Each of a small robot's two driven wheels needs a toothed pulley on its inner side, 120 a year, turning at half the speed of a 24-tooth pulley by an HTD 5M belt, 9 mm wide, which the other pulley guides. Measured inboard from the wheel web's inner face, the belt's middle lies at 16.5 mm, the wheel's 32 mm hub ends at 9 and the robot's wall stands at 42; the web is 6 mm thick with six 14 mm holes on a 52 mm circle, and a 12 mm spacer runs through the centre. Wheel and pulley are pushed together into the waiting belt, which pulls with 33 N a strand and drives with up to 1.6 N m, on indoor floors.

Half speed means 48 teeth. As the other pulley guides the belt, this one has no flange, and its leading edge is chamfered so that it slides into the belt. The toothed rim is 13 mm wide, 2 mm more than the belt on each side.

PETG, printed teeth down, gives the teeth, the ring and the pegs in one piece without support.

A ring bored 32.4 mm reaches 6 mm over the wheel's hub, with 0.2 mm of play all round. Three pegs of 13.7 mm pass through every second hole of the web with only 0.15 mm, so it is they that centre the pulley, to within 0.15 mm, and they drive the wheel: 1.6 / 0.026 / 3 = 21 N each. Even if one peg also took the belt's whole pull, 2 x 33 = 66 N, its 87 N would be 0.6 N/mm² of shear, little for PETG. Feet of 18 mm seat on the web, and pilots of 3.3 mm in the pegs take tapping screws from outside.

Between ring, feet and rim there are three pockets for lightness, open toward the wheel. They leave a 2.5 mm floor and 3 mm of rim under the tooth grooves.

The part in CadQuery (millimetres):

```python
"""Wheel pulley. Three pegs through the wheel's web centre it and drive the wheel. It has no flange, so that it slides into the belt,
which the motor's pulley guides. z = 0 is its inboard face, 23 mm from the web's inner face, and z runs out toward the wheel;
WHEEL_X, BELT_X and PULLEY_X count from the robot's middle."""

import math
import cadquery as cq

WHEEL_X = 167
WHEEL_HUB = 32
WHEEL_WEB = 6
WHEEL_HOLE, WHEEL_HOLES_R = 14, 26
BELT_PITCH = 5
BELT_LAND = 0.57
BELT_X = 147.5
WHEEL_TEETH = 48
GROOVE_W, GROOVE_DEPTH, PULLEY_FACE, PULLEY_FLANGE = 3.6, 2.2, 10, 1.5
WHEEL_PULLEY_H = 13
PULLEY_RIM, PULLEY_FLOOR = 3, 2.5  # round the pockets in the wheel's pulley, which face the wheel
WHEEL_PITCH_R = WHEEL_TEETH * BELT_PITCH / math.tau
PULLEY_MIDDLE = PULLEY_FLANGE + PULLEY_FACE / 2
PULLEY_X = BELT_X - PULLEY_MIDDLE


def pulley_section(teeth):
    """HTD 5M teeth, with a groove on +x."""
    tip = teeth * BELT_PITCH / math.tau - BELT_LAND
    return (
        cq.Sketch()
        .circle(tip)
        .parray(tip, 0, 360, teeth)
        .slot(2 * GROOVE_DEPTH - GROOVE_W, GROOVE_W, mode="s")
    )


web, tip = WHEEL_X - WHEEL_WEB / 2 - PULLEY_X, WHEEL_PITCH_R - BELT_LAND

# the teeth's lead-in
lead_in = (
    cq.Workplane("XZ")
    .polyline([(tip - 0.6, 0), (tip + 0.6, 0), (tip + 0.6, 1.2)])
    .close()
    .revolve(360, (0, 0), (0, 1))
)
# for lightness; the hub and the pegs' feet part it into three pockets
pocket = (
    cq.Workplane("XY", origin=(0, 0, PULLEY_FLOOR))
    .circle(tip - GROOVE_DEPTH - PULLEY_RIM)
    .extrude(WHEEL_PULLEY_H)
)
hub = cq.Workplane("XY").circle(WHEEL_HUB / 2 + 3).extrude(web - 3)
feet = cq.Workplane("XY").polarArray(WHEEL_HOLES_R, 0, 360, 3).circle(WHEEL_HOLE / 2 + 2).extrude(web)
pegs = (
    cq.Workplane("XY")
    .polarArray(WHEEL_HOLES_R, 0, 360, 3)
    .circle((WHEEL_HOLE - 0.3) / 2)
    .extrude(web + WHEEL_WEB)
)

pulley = (
    cq.Workplane("XY")
    .placeSketch(pulley_section(WHEEL_TEETH))
    .extrude(WHEEL_PULLEY_H)
    .cut(lead_in)
    .cut(pocket)
    .union(hub)
    .union(feet)
    .union(pegs)
    .edges(">Z")
    .chamfer(0.5)
)
pulley = (
    pulley.copyWorkplane(cq.Workplane("XY", origin=(0, 0, web + WHEEL_WEB)))
    .polarArray(WHEEL_HOLES_R, 0, 360, 3)
    .hole(3.3, 18)
)
pulley = (
    pulley.copyWorkplane(cq.Workplane("XY", origin=(0, 0, web - 3)))
    .pushPoints([(0, 0)])
    .cskHole(WHEEL_HUB + 0.4, WHEEL_HUB + 1.4, 90)
)

result = pulley
```
